- Task: hangs the air cylinder that lifts a robot's gate, and lets it swing slightly fore and aft.
- Datum: the underside of a 25.4 mm square aluminium tube that runs across the robot, at mid-length. The part stays there for good.
- Pivot axis: 19 mm below the datum, parallel to the tube.
- Cylinder eye: 16 mm wide, 12 mm radius, 8 mm bore. The cylinder's round cap, 30 mm across, starts 12 mm below the pivot axis.
- Pin: a shoulder screw, 8 mm diameter with a shoulder 25 mm long. Its nut seats on the shoulder's end and must not squeeze the part.
- Load: 137 N up and 115 N down, in turn, at each gate movement.
- One a year, for indoor use.

The eye needs a cheek on each side and a flat back to weld, which is a channel. I saw a 25.4 mm length of 6061-T6 channel, as long as the tube is wide, and drill both cheeks in one pass so that the pin's holes line up.

The channel is sold 25 mm wide, the length of the screw's shoulder. Left so, it has no play: if the stock runs a few tenths over size, the nut meets the cheek before the shoulder's end and squeezes the part. Before the channel is welded, I file the cheeks to 24.8 mm across their outsides. The shoulder is then 0.2 mm longer than the part is wide, so the nut stops on the shoulder and the cheeks stay parallel. The walls, 3 mm before filing and 2.9 mm after, leave 19 mm inside, 1.5 mm each side of the eye. Between the web and the top of the eye there are 4 mm.

The cheeks are 30 mm deep and end 11 mm below the pivot, 1 mm short of the cylinder's cap. The holes are 8.2 mm, an easy fit for the pin, with 6.9 mm of metal below them. Bearing pressure on the filed cheeks is 137/(2 x 8 x 2.9) = 3.0 MPa.

The model, in build123d:

```python
"""Hanger. The back of its web lies on y = 0, the tube's underside, and +y points down.
x runs along the tube, so FORE, the way the drill goes, is across the robot here."""

import math
from collections import namedtuple
from build123d import *

FORE = (-1, 0, 0)
Bore = namedtuple("Bore", "at along d depth tap thread sink", defaults=(0, 0, 0))  # a drilled hole; tap and thread: size and length; sink: a 90 degree countersink
TUBE = 25.4
PIVOT_D = 8
PIN_PLAY = 0.2
HANGER_W, HANGER_H, HANGER_WALL, PIVOT_DROP = 25, 30, 3, 19  # width and wall as the channel is sold
HANGER_FILED = 24.8  # across the cheeks once filed, so that the nut stops on the pin's 25 mm shoulder


def tan(a): return math.tan(math.radians(a))


def drill(bores):
    """Cuts holes into the piece that is being built; a blind tapped hole ends in the drill's point."""
    cutters = []
    for b in bores:
        mouth = [(b.sink / 2, 0), (b.d / 2, (b.sink - b.d) / 2)] if b.sink else [(b.d / 2, 0)]
        wall = [(b.tap / 2, 0), (b.tap / 2, b.thread)] if b.tap else [*mouth, (b.d / 2, b.depth)]
        floor = [(b.d / 2, b.thread), (b.d / 2, b.depth), (0, b.depth + b.d / 2 / tan(59))] if b.tap and b.depth > b.thread else [(0, b.depth)]
        section = Face(Wire.make_polygon([(r, 0, z) for r, z in [(0, 0), *wall, *floor]]))
        cutters.append(Solid.revolve(section, 360, Axis.Z).moved(Location(Plane(b.at, z_dir=b.along))))
    if cutters:
        add(cutters, mode=Mode.SUBTRACT)


HANGER_BORES = [Bore((HANGER_W / 2, PIVOT_DROP, 0), FORE, PIVOT_D + PIN_PLAY, HANGER_W + 1)]

with BuildPart() as hanger:
    Box(HANGER_FILED, HANGER_H, TUBE, align=(Align.CENTER, Align.MIN, Align.CENTER))
    with Locations((0, HANGER_WALL)):
        Box(HANGER_W - 2 * HANGER_WALL, HANGER_H, TUBE, align=(Align.CENTER, Align.MIN, Align.CENTER), mode=Mode.SUBTRACT)
    drill(HANGER_BORES)

result = hanger.part
```
